Inside a robot's aluminium forearm, power for the wrist's bending axis goes from a belt pulley at the rear to a gear spindle at the front. Design the member between them. Distances are from its rear end.

- Rear bearing 30 × 47 × 9, from 0 to 9 mm; it slides in its housing.
- Pulley: bore 30.03 mm, 3 mm keyway, from 9 to 28.5 mm.
- Spindle, its nearest bearing at 806 mm: bore 30 mm, from 732.5 to 767.5 mm, with two opposite 4 mm cross holes at 738.5. A ball bearing inside it, 10 × 26 × 8, must be shut in by this part's front end.
- Outside, a turning tube of 34 mm bore, from 31.5 to 482.5 mm.
- Inside, a 10 mm shaft at up to 5,400 rpm. Its support bush, 23.7 mm across with two O-rings for a 24 mm bore, enters from the front to 407.5 mm.
- 8.8 N m peak, 3,440 rpm.
- 1,500 a year.

The bush asks for a 24 mm bore and both ends for 30 mm outside, so this is a length of C45 tube, 31 × 24, cut to 767.5 mm. Only the ends are ground; between them the raw 31 mm surface clears the outer tube by 1.5 mm.

Torque is no problem: 8,800 / 3,130 mm³ = 2.8 MPa, and a few times that at the keyway and pin holes. Whirl matters more. Over 0.8 m between bearings this section whirls near 7,300 rpm, twice its speed. But the 10 mm shaft rides in it at mid-span and adds a quarter to its mass, which lowers that to 7,300 / √1.26 = 6,500 rpm. That shaft can also shake it at 5,400 rpm, so the true margin is a fifth.

The rear is ground to 30.01 mm, tight in the bearing, and the pulley slides over the same seat onto a key 14 mm long. The front is 30.03 mm, pressed into the spindle, and drilled for two spring pins in the spindle's cross holes. These fix the shaft lengthwise, so the rear bearing can slide when the forearm warms.

The front mouth is countersunk to 24.8 mm, so that the bush's O-rings are not cut. They also pass the two pin holes, 29 mm further in, where sharp edges could cut them just as well. So the inner edges of these holes are rounded by 0.3 mm.

CAD program (FreeCAD, mm):

```python
"""A5 shaft. z runs forward from the elbow's axis, A3: the rear end is at -52.5, the front end at 715."""

import math
import FreeCAD as App
import Part
from FreeCAD import Vector

FOREARM = 860  # A3 to the wrist centre
KEYS = {3: (1.8, 1.4, 3), 5: (3, 2.3, 5), 6: (3.5, 2.8, 6), 8: (4, 3.3, 7)}  # DIN 6885: width: depth in the shaft, in the hub, height
WRIST_KEY = 3
LONG_KEY = 14
PRESS = 0.06
TIGHT = 0.01
MOTOR_PILOT = 3
ARM_REAR = -59
PULLEY_WIDE = 18
A5_BELT_X = -33
RING_LIP = (43, 1)
FLOAT = 2  # the room that the rear bearing has to slide each way; the lengths from there to the wrist vary by 0.9 in all at the most
RING_FLOOR = ARM_REAR + MOTOR_PILOT + 0.5
REAR_BEARING_X = RING_FLOOR + RING_LIP[1] + FLOAT
A5_SHAFT = (30, 24, REAR_BEARING_X, 715)
SPINDLE_REAR = -180
SPINDLE_PINS = -174


def shaft_key(d, key, length, z):
    """A key as it lies in a shaft, with its middle at z; the shaft's keyway has the same shape."""
    x = d / 2 - KEYS[key][0]
    r = key / 2
    low, high = z - (length - key) / 2, z + (length - key) / 2
    outline = Part.Wire([
        Part.LineSegment(Vector(x, r, low), Vector(x, r, high)).toShape(),
        Part.Arc(Vector(x, r, high), Vector(x, 0, high + r), Vector(x, -r, high)).toShape(),
        Part.LineSegment(Vector(x, -r, high), Vector(x, -r, low)).toShape(),
        Part.Arc(Vector(x, -r, low), Vector(x, 0, low - r), Vector(x, r, low)).toShape(),
    ])
    return Part.Face(outline).extrude(Vector(KEYS[key][2], 0, 0))


A5_KEYS = [(A5_BELT_X, LONG_KEY)]
A5_STOCK = (31, 1)
# ground seats at the rear and the front: diameter, z of the shoulder
A5_GROUND = [(A5_SHAFT[0] + TIGHT, A5_BELT_X + PULLEY_WIDE / 2 + 2 * FLOAT), (A5_SHAFT[0] + PRESS / 2, FOREARM + SPINDLE_REAR - 2)]


def pin_holes(d, z, depth):
    """For the two spring pins that lock the shaft in its spindle."""
    top = 0.6  # how far the drill starts above the shaft
    return [Part.makeCylinder(SPRING_PIN[0] / 2, depth + top, Vector(0, s * (d / 2 + top), z), Vector(0, -s, 0)) for s in (1, -1)]


SPRING_PIN = (4, 8)
A5_PIN_HOLES = pin_holes(A5_SHAFT[0], FOREARM + SPINDLE_PINS, 4)
A5_MOUTH = A5_SHAFT[1] + 0.8  # diameter of the lead-in, for the O-rings of the support bush
PIN_HOLE_ROUND = 0.3  # on the inner edges of the pin holes, which these O-rings pass

(d, c), (od, bore, z0, z1) = A5_STOCK, A5_SHAFT
(rear_d, rear_z), (front_d, front_z) = A5_GROUND
end_r = d / 2 - c

profile = [
    (bore / 2, z0),
    (end_r, z0),
    (rear_d / 2, z0 + rear_d / 2 - end_r),
    (rear_d / 2, rear_z),
    (d / 2, rear_z),
    (d / 2, front_z),
    (front_d / 2, front_z),
    (front_d / 2, z1 - front_d / 2 + end_r),
    (end_r, z1),
    (A5_MOUTH / 2, z1),
    (bore / 2, z1 - (A5_MOUTH - bore) / 2),
]
points = [Vector(r, 0, z) for r, z in profile]
section = Part.Face(Part.makePolygon(points + points[:1]))
shaft = section.revolve(Vector(0, 0, 0), Vector(0, 0, 1), 360)

for z, length in A5_KEYS:
    shaft = shaft.cut(shaft_key(od, WRIST_KEY, length, z))
for hole in A5_PIN_HOLES:
    shaft = shaft.cut(hole)

inner_edges = []
for e in shaft.Edges:
    middle = e.valueAt((e.FirstParameter + e.LastParameter) / 2)
    if abs(math.hypot(middle.x, middle.y) - bore / 2) < 0.01 and abs(middle.z - FOREARM - SPINDLE_PINS) < SPRING_PIN[0]:
        inner_edges.append(e)
shaft = shaft.makeFillet(PIN_HOLE_ROUND, inner_edges)

result = shaft
Part.show(result)
```
